We need the stator sheet for a small brushless motor whose magnets turn round the outside. Datum: the motor's axis. The finished stack is 4.2 mm high and is bonded on a tube 9 mm in diameter. Fourteen magnets run on an inner diameter of 22.56 mm; keep a gap of at least 0.2 mm.

Each of twelve coils has 18 turns of 0.4 mm enamelled wire, wound in place through the slot mouths, over an epoxy coat on the bonded stack. Top speed is 10,300 rpm, so the field alternates at 1,200 Hz. The bonding arbor has a key just under 0.8 mm wide, which must line up the sheets. The motor works in open air, in dry weather. Four motors go on each aircraft and 120,000 aircraft are built a year: 5.76 million sheets.

At 1,200 Hz, eddy currents would heat a thick core, so the stack is twelve sheets of 0.35 mm M270-35A. With 5.76 million a year, a progressive stamping die is the only sensible process.

The outside is 22 mm, which leaves a gap of 0.28 mm to the magnets. The bore is 9.05 mm, an easy fit for bonding on the tube.

Twelve teeth, 1.9 mm wide, stand on a yoke 12.4 mm across. Each slot then has about 9.6 mm² of room, of which an epoxy coat 0.1 mm thick leaves 8.4 mm². It holds 36 wires with 4.5 mm² of copper, a fill of 54%, which can still be wound in place if the turns lie in neat layers. The slot mouths are 1.3 mm wide, and 1.1 mm once coated, more than two wires. The coat must stay off the outside, where it would cut the gap to 0.18 mm, and out of the bore, which would no longer pass the tube. The tips are 0.8 mm deep.

The notch for the arbor's key is 0.4 mm deep. It lies behind a tooth, where the yoke has the most steel beside it.

The model, in CadQuery:

```python
"""Lamination."""

import cadquery as cq

SHEET = 0.35
STACK_KEY = (0.8, 0.4)
STATOR_D, YOKE_D, STATOR_BORE, TEETH, TOOTH_W, SHOE, SLOT_GAP = 22, 12.4, 9.05, 12, 1.9, 0.8, 1.3

slot_gaps = (
    cq.Workplane("XY")
    .polarArray(STATOR_D / 2, 180 / TEETH, 360, TEETH)
    .rect(3, SLOT_GAP)
    .extrude(SHEET)
)
shoes = (
    cq.Workplane("XY")
    .circle(STATOR_D / 2)
    .circle(STATOR_D / 2 - SHOE)
    .extrude(SHEET)
    .cut(slot_gaps)
)

# teeth run from the bore to the middle of the shoes
teeth = (
    cq.Workplane("XY")
    .polarArray((STATOR_D - SHOE + STATOR_BORE) / 4, 0, 360, TEETH)
    .rect((STATOR_D - SHOE - STATOR_BORE) / 2, TOOTH_W)
    .extrude(SHEET)
)

bore = cq.Workplane("XY").circle(STATOR_BORE / 2).extrude(SHEET)
key = cq.Workplane("XY").box(
    STATOR_BORE / 2 + STACK_KEY[1], STACK_KEY[0], SHEET, centered=(False, True, False)
)

lamination = (
    cq.Workplane("XY")
    .circle(YOKE_D / 2)
    .extrude(SHEET)
    .union(teeth)
    .union(shoes)
    .cut(bore)
    .cut(key)
)

result = lamination
```
